- Job: anchors the foot of a model loader's lift cylinder between the hull side and an outer tower plate.
- Stack along the pin, from the hull side's inner face: hull side 0 to 2 mm, boss to 6.7, cylinder eye 7 to 12, boss 12.3 to 16, tower 16 to 17.5.
- All these holes are reamed to 3 mm.
- A flag-shaped keeper, 1 mm thick with a 3 mm hole, lies on the tower from 17.5 to 18.5. A small bolt holds it, and it must stop the pin from sliding or turning.
- Hoses pass inside the hull, so nothing may project there.
- Load: 157 N from the eye, which swings through about 10 degrees.
- The pin must come out from outside for service.
- Environment: sand and damp. Number: 600 a year.

The pin is held by its keeper, so it needs no head and no clip groove. That leaves a plain cylinder of 304 stainless, turned from bar.

The diameter is 2.94 mm, a sliding fit in the 3 mm reamed holes. In double shear it carries 157 / (2 x 6.8) = 12 N/mm². Taken as a beam across the 5.6 mm between the bosses, it sees at most 157 x 5.6 / 4 / 2.5 = 88 N/mm².

It is 18.5 mm long. One end is flush with the keeper's outer face, where silver solder fills the 0.03 mm gap round it. The other is flush inside the hull and cannot rub a hose. A 0.3 mm chamfer on that end finds the five holes in turn. Undoing the keeper's bolt frees both together.

CAD program (CadQuery, mm):

```python
"""Tower keeper pin. z = 0 is the tower's outer face, 17.5 from the hull side's inner face; z points outward."""

import cadquery as cq

PLAY = 0.06  # off a pin or shaft that runs in a reamed hole

SMALL_PIN = 3
KEEPER_T = 1
HULL_Y = 35
HULL_T = 2
INNER_Y = HULL_Y - HULL_T
SHEET = 1.5  # towers, arms and cab
TOWER_Y = 49

r, length = (SMALL_PIN - PLAY) / 2, TOWER_Y + SHEET - INNER_Y
pin = (
    cq.Workplane("XY")
    .workplane(offset=-length)
    .circle(r)
    .extrude(length + KEEPER_T)
    .faces("<Z")
    .edges()
    .chamfer(0.3)
)

result = pin
```
